Each of our robot's three narrower open toothed belts is held at both ends. Design the piece that grips an end and lets one end be tensioned.

Datum: the belt's cut end, on its middle line, at the mounting face; the belt leaves toward +x. It is HTD 5M, 20 wide, and its pitch line runs 8.6 above the face. A clamp plate presses on its back with four M5 screws at x 8 and 28, y ±12.6.

The mount, a column face 40 wide, has two M5 threads at y ±10. At the fixed end they are at x -17.5 and must take the pull. At the other they are at x -13, and the anchor needs 4 mm of movement each way, drawn toward -x by an M4 screw 4 above the face.

The belt pulls with up to 2 kN. 3,000 a year.

Friction alone shouldn't hold 2 kN, so the belt's teeth lie in grooves. Seven grooves at 5 mm pitch share the pull, 286 N each. The 1.8 mm lands between them see 286/(1.8 x 20) = 8 MPa in shear. The last land, at the edge where the belt leaves, is only 1.4 mm wide and sees 286/(1.4 x 20) = 10 MPa, which is still little for 6061-T6.

The block is 60 x 40 x 8 mm. Its thickness puts the belt at the required height and leaves room for an M4 thread in the end, on the middle of the block. That thread takes the tension screw.

Two slots, 14 mm long, serve both ends. At the fixed end the M5 screws bear on the slots' ends, so the pull doesn't rely on clamping. At the other end they allow a little over 4 mm each way.

Aluminium 6061-T6 flat bar needs only sawing to length. Grooves, slots and clamp threads are then milled from one side, and the end thread follows in a jig. Grooves run right across, so the cutter passes straight through.

The part in build123d (millimetres):

```python
"""Belt anchor."""

from build123d import *

RIGHT = (1, 0, 0)
LEFT = (-1, 0, 0)
BACK = (0, 1, 0)
UP = (0, 0, 1)
BELOW = (Align.CENTER, Align.CENTER, Align.MAX)
BOTH = (-1, 1)
THREADS = {3: (0.5, 3.4, 5.5, 6.5, 2.5), 4: (0.7, 4.5, 7, 8, 3), 5: (0.8, 5.5, 8.5, 9.5, 4), 6: (1, 6.6, 10, 11, 5), 8: (1.25, 9, 13, 15, 6),
           10: (1.5, 11, 16, 18, 8), 12: (1.75, 13.5, 18, 20, 10), 20: (2.5, 22, 30, 33, 17)}
BELT_PITCH = 5
NARROW = 20
ANCHOR_T = 8
ANCHOR_GRIP = 36
ANCHOR_TAIL = 24
ANCHOR_RIM = 10
FIRST_TOOTH = 3
ANCHOR_SLOT = 14
ANCHOR_SLOT_X = -13
GROOVE_W = 3.2
GROOVE_DEEP = 2.2


def at(x=0, y=0, z=0, axis=UP, toward=None):
    """A place whose z points along axis, and whose x along toward."""
    toward = toward or (BACK if abs(axis[0]) > 0.9 else RIGHT)
    return Plane((x, y, z), x_dir=toward, z_dir=axis).location


def holes(points, axis, d, depth):
    """Plain holes from points on a face that looks along axis."""
    with Locations(*[at(*p, axis) for p in points]):
        Cylinder(d / 2, depth, align=BELOW, mode=Mode.SUBTRACT)


def tap_drill(m):
    return round(m - THREADS[m][0] + 0.01, 1)


def tapped(points, axis, m, depth, blind=False):
    holes(points, axis, m, depth)
    if blind:
        holes(points, axis, tap_drill(m), depth + 3 * THREADS[m][0])


def block(x, y, z, mode=Mode.ADD):
    """A box between two values of each coordinate."""
    with Locations((sum(x) / 2, sum(y) / 2, sum(z) / 2)):
        Box(abs(x[1] - x[0]), abs(y[1] - y[0]), abs(z[1] - z[0]), mode=mode)


def anchor_holes(width):
    return [(ANCHOR_SLOT_X, j * width / 2) for j in BOTH]


def clamp_holes(width):
    return [(ANCHOR_GRIP / 2 + i * 10, j * (width / 2 + 2.6)) for i in BOTH for j in BOTH]  # the screws also keep the belt in line


width = NARROW

with BuildPart() as anchor:
    block((-ANCHOR_TAIL, ANCHOR_GRIP), (-width / 2 - ANCHOR_RIM, width / 2 + ANCHOR_RIM), (0, ANCHOR_T))
    with Locations(*[(x, 0, ANCHOR_T) for x in range(FIRST_TOOTH, ANCHOR_GRIP, BELT_PITCH)]):
        Box(GROOVE_W, width + 2 * ANCHOR_RIM, GROOVE_DEEP, align=BELOW, mode=Mode.SUBTRACT)
    with BuildSketch():
        with Locations(*anchor_holes(width)):
            SlotOverall(ANCHOR_SLOT, THREADS[5][1])
    extrude(amount=ANCHOR_T, mode=Mode.SUBTRACT)
    tapped([(x, y, ANCHOR_T) for x, y in clamp_holes(width)], UP, 5, ANCHOR_T)
    tapped([(-ANCHOR_TAIL, 0, ANCHOR_T / 2)], LEFT, 4, 15, blind=True)

result = anchor.part
```
